A heavy vacuum pump rolls on casters whose two front forks each hold a steel wheel between a pair of cheeks, so 800 cheeks are needed a year. Taking the floor and the fork's swivel axis as datum, the fork plate's underside is 146 mm up and reaches 30.5 mm either way along the rolling direction, and the wheel's axle lies 40.5 mm up and 11.5 mm behind the axis. The cheeks stand 21 mm apart; the axle, 35 mm long and centred between them, is 15.05 mm in diameter where it must hold fast in one cheek and 14.94 where it slips into the other, and each wheel brings 876 N upward plus a backward push of 357 N at a 3 mm floor step.

Each cheek carries half a wheel's load from the axle up to the fork plate. It is laser cut from 10 mm S235 plate and welded under the fork plate by its top edge.

The moment is greatest at that edge: 178 N × 105.5 mm + 438 N × 11.5 mm = 24 N·m. Over a section of 10 × 46 mm this gives 7 MPa, so mild steel is ample. The thickness takes 7 mm of axle and leaves its end 3 mm inside the outer face.

The axle hole is 15 mm in both cheeks, since the axle itself has the tight and the free diameter. One part therefore serves both sides. The holes are reamed after welding so that they line up.

The lower edge drops to 25 mm above the floor on the axle's side, to surround the hole, and rises to 41.5 on the other, where nothing is carried. The thinnest steel, about 3 mm, lies under the hole, and the wheel's load presses on its upper side.

The part in FreeCAD (millimetres):

```python
"""Front cheek, lying flat: X runs back from the swivel axis, Y up from the floor, Z through the plate."""

import FreeCAD as App
import Part
from FreeCAD import Vector

PLATE = 10
FORK_T = 12
CHEEK_TOE = 25
CHEEK_HEEL = 41.5
WHEEL_D = 81
AXLE_D = 15
FRONT = dict(top=158, cheek=46, trail=11.5)
caster = FRONT

half, top = caster["cheek"] / 2, caster["top"] - FORK_T
outline = Part.makePolygon([
    Vector(-half, CHEEK_HEEL, 0),
    Vector(half, CHEEK_TOE, 0),
    Vector(half, top, 0),
    Vector(-half, top, 0),
    Vector(-half, CHEEK_HEEL, 0),
])
piece = Part.Face(outline).extrude(Vector(0, 0, PLATE))
axle_hole = Part.makeCylinder(AXLE_D / 2, PLATE + 2, Vector(caster["trail"], WHEEL_D / 2, -1))
piece = piece.cut(axle_hole)

result = piece
Part.show(result)
```
